On a small robot arm's turning base, the electronics need a removable cover, flush with the deck. From the turning axis (x, y in mm) and the deck's top, it rests on a ledge 2.8 down, inside a recess of radius 42.7 with a straight wall at x −37.7; a Ø5.4 pillar, level with the ledge, stands at (15.5, 4.5) and takes a 2 mm tapping screw with a head of Ø3.8 × 1.6. The battery's cover begins at y 6.7, is cut away to Ø7.2 about the pillar's axis, and pushes a 2 mm, 45° tongue under this one from x 21 to 39. The arm's post fills x below −9.9 from y −11.4 up, and a servo lies through the deck to x 8.5 from y −6.1 up, its lead dropping at x 3.8. Four upright plugs occupy x −6.7 to 1.4, y −32.2 to −15.8, with leads going down beside them at x −13 to −9. The arm's Ø28.6 end turns 14.6 above the deck at x −24.7, its near face at y −14, and stays in place when the cover comes off. 200 are needed yearly.

Getting it out under the arm is the hard part. The arm's round end clears the deck by only 0.3 mm, and the cover must rise by its own 2.8 mm before it can slide away. I cut a notch 16.7 mm wide below the arm, back from y −14.3, so that the edge passes the round end.

The rest follows what stands in the deck. The outline has radius 42.5 mm, 0.2 mm inside its recess, and steps round post and servo, with a small notch for the servo's lead. Plugs and leads share one opening of 19.5 × 20 mm with R4 corners and a 0.4 mm chamfer.

One screw at the pillar holds it, its head sunk 1.8 mm so that it stays below the deck. An undercut along the seam takes the neighbour's tongue with 0.3 mm at each end. It is a flat plate, printed in PLA with the show face up.

The part in build123d (millimetres):

```python
"""Lid. With the arm raised and the plugs pulled it lifts by its thickness and slides out.
The controller reaches under the battery's cover and hides a screw of the board, so that cover comes off too before either can be taken out.
The deck's top is at z = 44."""

import math
from build123d import *

RUN = 0.3  # gap between printed faces that move
SEAT = 0.2  # room round a part that lies in a pocket
PUSH = 0.1  # room a side in a spigot or key
LEAD_IN = 0.4
CLEAR_D = 2.3
HEAD_D = 4.4
HEAD_H = 1.8
SERVO_W = 12.2
SERVO_UP, SERVO_DOWN = 6.8, 15.9
EAR_T = 2.5
COLLAR_H = 4
COLLAR_TOP = SERVO_UP + COLLAR_H
LEAD_Z = 4 - SERVO_DOWN
GEAR_Z = COLLAR_TOP + RUN  # inner face of a gear on the spline
WORM_L = 12.4
WORM_MID = GEAR_Z + WORM_L / 2  # from the servo's ears to the wheel's axis
DRUM_R = 47
DECK_Z = 44
DECK_T = 2.8
LEDGE_Z = DECK_Z - DECK_T
LID_R = 42.5
LID_FRONT = -37.5
SEAM_Y = 6.6
OPENING, OPENING_AT, OPENING_R = (19.5, 20), (-6, -23), 4
LID_SCREW = (15.5, 4.5)
TONGUE_X = (21, 39)
TONGUE = 2
SHOULDER_X, SHOULDER_Z = -24.7, 58.6
ARM_R = 14.3
FRONT_Y = -14
CHEEK_Y = -11.6
FAR_Y = 6.6
POST_Y = (CHEEK_Y + SEAT, FAR_Y - SEAT)
POST_REAR = SHOULDER_X + WORM_MID - EAR_T
RIGHT = Vector(1, 0, 0)
HANGING = (Align.CENTER, Align.CENTER, Align.MAX)


def level(z):
    return Plane.XY.offset(z)


def bore(place, d, depth, lead_in=0, mode=Mode.SUBTRACT):
    """A round hole from place along its -z, with a chamfered mouth."""
    with Locations(place):
        Cylinder(d / 2, depth, align=HANGING, mode=mode)
        if lead_in:
            Cone(d / 2, d / 2 + lead_in, lead_in, align=HANGING, mode=mode)


def screw_seat(place, sunk, through):
    """Counterbore and clearance hole for a pan head."""
    bore(place, HEAD_D, sunk)
    bore(place, CLEAR_D, through)


def outline(corners):
    """A polygon whose corners (x, y) or (x, y, radius) are sharp or rounded."""
    with BuildSketch(mode=Mode.PRIVATE) as shape:
        Polygon(*[c[:2] for c in corners], align=None)
        for x, y, radius in (c for c in corners if len(c) == 3):
            fillet(shape.vertices().sort_by_distance((x, y, 0))[0], radius)
    return shape.sketch


far, seam = 2 * DRUM_R, SEAM_Y - PUSH
under_arm = 2 * math.sqrt(ARM_R**2 - (SHOULDER_Z - DECK_Z - DECK_T - SEAT) ** 2)
with BuildPart() as lid:
    with BuildSketch(level(LEDGE_Z)):
        Circle(LID_R)
        with Locations((LID_FRONT, seam)):
            Rectangle(far, far, align=(Align.MIN, Align.MAX), mode=Mode.INTERSECT)
        with Locations(LID_SCREW):
            Circle(HEAD_D / 2 + 1.2)
        with Locations((POST_REAR + SEAT, POST_Y[0] - SEAT), (POST_REAR + EAR_T + SERVO_DOWN + RUN, -SERVO_W / 2 - SEAT)):
            Rectangle(far, far, align=(Align.MAX, Align.MIN), mode=Mode.SUBTRACT)
        with Locations((POST_REAR + EAR_T - LEAD_Z - 0.7, -SERVO_W / 2)):  # the shoulder lead's way down
            RectangleRounded(4.6, 5, 0.8, mode=Mode.SUBTRACT)
        with Locations((SHOULDER_X, FRONT_Y - RUN)):  # room to rise past the arm's round end
            Rectangle(under_arm, -FRONT_Y, align=(Align.CENTER, Align.MIN), mode=Mode.SUBTRACT)
        with Locations(OPENING_AT):
            RectangleRounded(*OPENING, OPENING_R, mode=Mode.SUBTRACT)
    extrude(amount=DECK_T)
    chamfer(lid.faces().sort_by(Axis.Z)[-1].inner_wires()[0].edges(), LEAD_IN)
    screw_seat(Pos(*LID_SCREW, DECK_Z), HEAD_H, DECK_T)
    undercut = outline([(seam, LEDGE_Z), (seam - TONGUE - PUSH, LEDGE_Z), (seam, LEDGE_Z + TONGUE + PUSH)])  # for the cover's tongue
    extrude(Plane.YZ.offset(TONGUE_X[0] - RUN) * undercut, amount=TONGUE_X[1] - TONGUE_X[0] + 2 * RUN, dir=RIGHT, mode=Mode.SUBTRACT)

result = lid.part
```
